- Catches condensate from a reagent cooler, so that the heat sink's warm exhaust can dry it up.
- Datum: top face of a removable sheet tray, with x = 0 and y = 0 straight under the drain tube.
- Drain tube: 8 mm outside diameter, upright, ending at z = 19.5. It stays in the machine when the tray is lowered.
- The tray also carries a fan, whose edge is at y = -60.
- Tray, fan and this part come out downward together, through a floor opening that spans x ±64 and ends at y = 22.
- Exhaust air flows over the part; the sink is cut off at 65 °C.
- Hold at least 50 ml of water. The inflow is still to be measured.
- One per machine, 300 a year.

Water should spread out under the warm air, so the pan is wide and shallow: 120 x 38 mm outside and 16 high. Inside it holds 116 x 34 x 14 mm = 55 ml, with 39 cm² of surface to dry from.

The floor opening sets the length and the rear edge. The pan leaves 4 mm at each end and 3 mm at the rear, so it passes when the tray is lowered. The drain tube is above its middle, and the rim stays 3.5 mm below the tube's end, so nothing catches on the way out.

ABS doesn't rust, stays stiff at 65 °C and can be glued to the tray, which needs no screw holes through a wet floor. A mould wouldn't pay at 300 a year, so the pan is milled from a block. Walls and floor are 2 mm, and inside corners of 5 mm radius suit a 10 mm cutter.

The model, in FreeCAD:

```python
"""Drain pan."""

import FreeCAD as App
import Part
from FreeCAD import Vector


def layer(w, h, r, a, b):
    """Makes a w x h block with corner radius r, centred on the z axis, from z = a to b."""
    box = Part.makeBox(w, h, b - a, Vector(-w / 2, -h / 2, a))
    corners = [e for e in box.Edges if abs(e.Vertexes[0].Z - e.Vertexes[1].Z) > 0.001]
    return box.makeFillet(r, corners)


result = layer(120, 38, 7, 0, 16).cut(layer(116, 34, 5, 2, 16))
Part.show(result)
```
